Whoever refills a 170 °C glue tank rests a hand on this cover, so it must touch nothing hot. From the tank's centre, with heights from the floor under it, a cool guard has side walls with outer faces at x = ±165, a rear wall at y = 135, a top edge at z = 320 and M4 nuts in both sides at y = -60 and 100, z = 304; the hot flange reaches x = ±111, y = ±99 at z = 275, and pump screws reach z = 315. A filling neck, 127 mm square outside and 123.8 inside, is fixed under the cover at x = 31, y = 0, a three-sided screen stands on top round the pump, and a pump cylinder 47 mm square at x = -70, y = 0, with fittings out to y = -44.5, must pass when the cover is lifted off; 200 a year.

Only the cool guard may carry the cover, so it is a shallow lid: a flat top with a 28 mm flange down each side, lapped outside the guard's walls and held by two M4 screws a side. The top's underside is at z = 322, which clears the guard by 2 mm, the pump's screws by 7 and the hot flange by 47. In depth it runs from y = -115 to 135, past the flange at the front and level with the guard at the rear.

Touching nothing hot does not make it cool enough for a bare hand. The pump head's top, at about 170 °C, lies 12 mm under the sheet. With roughly 6 W/m²K across that gap and 10 W/m²K from the sheet to air at 25 °C, the sheet settles near (6 × 170 + 10 × 25) / 16 = 79 °C; bare metal burns a hand that rests on it for a minute from 51 °C, so the sheet is some 28 °C too hot for a bare one. Felt packed into the gap, at some 3.8 W/m²K, would still leave (3.8 × 170 + 10 × 25) / 13.8 = 65 °C, and would touch the head. So the cover carries a 50 mm hot-surface label, good for 100 °C, stuck on top after the welding, behind the filling opening at x = 31, y = 100, where whoever refills sees it first. It warns but doesn't cool: refilling takes heat-proof gloves.

The filling opening is 123 mm square, a little smaller than the neck's inside, so its edge laps the neck all round for the weld. The pump opening, 52 × 74 mm, is offset to the front to let the fittings through, with 2.5 mm beside the cylinder. A 13.5 mm web remains between the two.

Stainless 304 at 1.21 mm needs no paint, which spilt hot glue would spoil. It is laser-cut, brushed and bent twice.

The part in CadQuery (millimetres):

```python
"""Melter cover. It stands clear over the tank's flange and the pump head, and touches nothing hot."""

import cadquery as cq

T12 = 1.21
EDGE_BREAK = 0.25  # brushed onto the cut edges of panels and posts that are too large to tumble
CLEAR = {3: 3.4, 4: 4.5, 5: 5.5, 6: 6.6, 8: 9}
PUMP_X = -70
HOT_GUARD_X = 165
COVER_Z, COVER_SCREWS = 322, [(-60, 304), (100, 304)]
NECK_X = 31
NECK_S = 127
NECK_CORNER = 4
ON_BASE = (True, True, False)


def folded(width, length, height, t):
    """Sheet folded down along both sides, bent at an inside radius of one thickness."""
    inside = cq.Workplane("XY").box(width, length, height, centered=ON_BASE).edges("|Y and >Z").fillet(t)
    return (
        cq.Workplane("XY")
        .box(width + 2 * t, length, height + t, centered=ON_BASE)
        .edges("|Y and >Z")
        .fillet(2 * t)
        .cut(inside)
    )


def opening(x, y, width, length, corner):
    return (
        cq.Workplane("XY", origin=(x, y, COVER_Z))
        .box(width, length, T12, centered=ON_BASE)
        .edges("|Z")
        .fillet(corner)
    )


def break_edges(sheet, t, size):
    """Chamfers outline and openings on both faces. Holes for screws and clinch fasteners stay square."""
    outline = sheet.faces("<Y or >Y or <Z").edges()
    openings = sheet.edges(cq.selectors.BoxSelector((-100, -70, COVER_Z - 1), (100, 70, COVER_Z + t + 1)))
    # the edges that run through the thickness stay
    edges = [e for e in outline.vals() + openings.vals() if e.Length() > 1.25 * t]
    return sheet.newObject(edges).chamfer(size)


cover = folded(2 * HOT_GUARD_X, 250, 28, T12).translate((0, 10, COVER_Z - 28))
cover = cover.cut(opening(NECK_X, 0, NECK_S - 4, NECK_S - 4, NECK_CORNER))
cover = cover.cut(opening(PUMP_X, -11, 52, 74, 4))  # the pump's cylinder and its fittings pass
cover = break_edges(cover, T12, EDGE_BREAK)

screws = (
    cq.Workplane("YZ")
    .pushPoints(COVER_SCREWS)
    .circle(CLEAR[4] / 2)
    .extrude(2 * HOT_GUARD_X, both=True)
)
cover = cover.cut(screws)

result = cover  # a 50 mm hot-surface label is stuck on top at x = 31, y = 100
```
